- Carries a robot's battery pack under its deck. Datum: deck underside z = 0, pack centre x = y = 0, rear is +y.
- Pack: 72 (y) x 51 (x) x 14.5 mm, 140 g; other makes reach 73 x 52. It gets warm on charge. Its five round cells lie across, 14.4 mm apart.
- A foam pad, 6 mm thick, is stuck to the deck above the pack and should be squeezed by about a third.
- The pack's lead leaves at the middle of the rear end, at z = -8.5.
- Deck: 4.2 mm holes at x in multiples of 8, and at y = -43 and every 8 mm behind that.
- Motors and their brackets have faces at x = ±28, from y = -55 to 17.
- A castor's plate starts at y = 41. Its wheel sweeps under the tray, up to z = -27.
- Teachers change the pack. 3,000 a year.

An open box in ABS, moulded with its rim at the parting plane, holds the pack against the foam. With 1.2 mm walls it is 55.2 mm wide, which leaves 0.4 mm to each motor bracket. At its floor, after draft, it still takes a 73 x 52 pack.

It is 18.5 mm deep inside. The pack leaves 4 mm under the deck, so the 6 mm foam is squeezed by 2 mm. The outside depth of 19.7 mm clears the castor wheel by 7.3 mm.

The brackets leave no room for ears along the front half. Two fixing holes therefore sit ahead of the box, at x = ±8, y = -43. The other two are beside it at x = ±32, y = 29, behind the brackets. The ears are 1.5 mm thick and take removable push rivets.

A notch 7 mm wide and 11 mm deep lets the lead out at the rear. Four slots in the floor lie between the cells and let warmth out.

The part in CadQuery (millimetres):

```python
"""Battery tray."""

import math
import cadquery as cq

HOLE = 4.2
SHEET = 1.5
DRAFT = 1
ROOT_R = 0.5
PACK_T = 14.5
PACK_Y = 69
TRAY_L, TRAY_W, TRAY_H, TRAY_WALL = 77, 55.2, 19.7, 1.2
TRAY_RIVETS = [(-8, 26), (8, 26), (-32, 98), (32, 98)]
TRAY_NOTCH = (7, 11)


def lean(height):
    return height * math.tan(math.radians(DRAFT))


def rounded(length, width, radius):
    return cq.Sketch().rect(length, width).vertices().fillet(radius)


def drafted(outline, depth, radius):
    """The outline, sunk from z = 0 to depth, narrowing by the mould's draft; radius rounds the far end."""
    body = cq.Workplane("XY").placeSketch(outline).extrude(-depth, taper=DRAFT)
    return body.faces("<Z").edges().fillet(radius)


def gate_cut(width, low, high):
    """A notch open to the rim, with draft: from height low (its closed end) to high."""
    half, wide = width / 2, width / 2 + lean(abs(high - low))
    return [(-half, low), (half, low), (wide, high), (-wide, high)]


def tray_room():
    """The pack's room below z = 0, with the notch for its lead."""
    room = drafted(rounded(TRAY_W - 2 * TRAY_WALL, TRAY_L - 2 * TRAY_WALL, 1), TRAY_H - TRAY_WALL, ROOT_R)
    notch = (
        cq.Workplane("XZ", origin=(0, TRAY_L / 2 + 1, 0))
        .polyline(gate_cut(TRAY_NOTCH[0], -TRAY_NOTCH[1], 0))
        .close()
        .extrude(TRAY_WALL + 2)
    )
    return room.union(notch)


def tray_shell():
    return drafted(rounded(TRAY_W, TRAY_L, 1 + TRAY_WALL), TRAY_H, TRAY_WALL + ROOT_R)


ears = [(x, y - PACK_Y) for x, y in TRAY_RIVETS]
flanges = (
    cq.Workplane("XY")
    .placeSketch(
        rounded(2 * ears[1][0] + 10, 12, 2).moved(cq.Location((0, ears[0][1] + 1, 0))),
        rounded(2 * ears[3][0] + 9, 9, 2).moved(cq.Location((0, ears[2][1], 0))),
    )
    .extrude(-SHEET)
)
rivet_holes = cq.Workplane("XY").pushPoints(ears).circle(HOLE / 2).extrude(TRAY_H, both=True)
slots = (
    cq.Workplane("XY", origin=(0, 0, -TRAY_H))
    .rarray(1, PACK_T, 1, 4)
    .slot2D(TRAY_W - 20, HOLE)
    .extrude(TRAY_WALL)
)

result = tray_shell().union(flanges).cut(tray_room()).cut(rivet_holes).cut(slots)
```
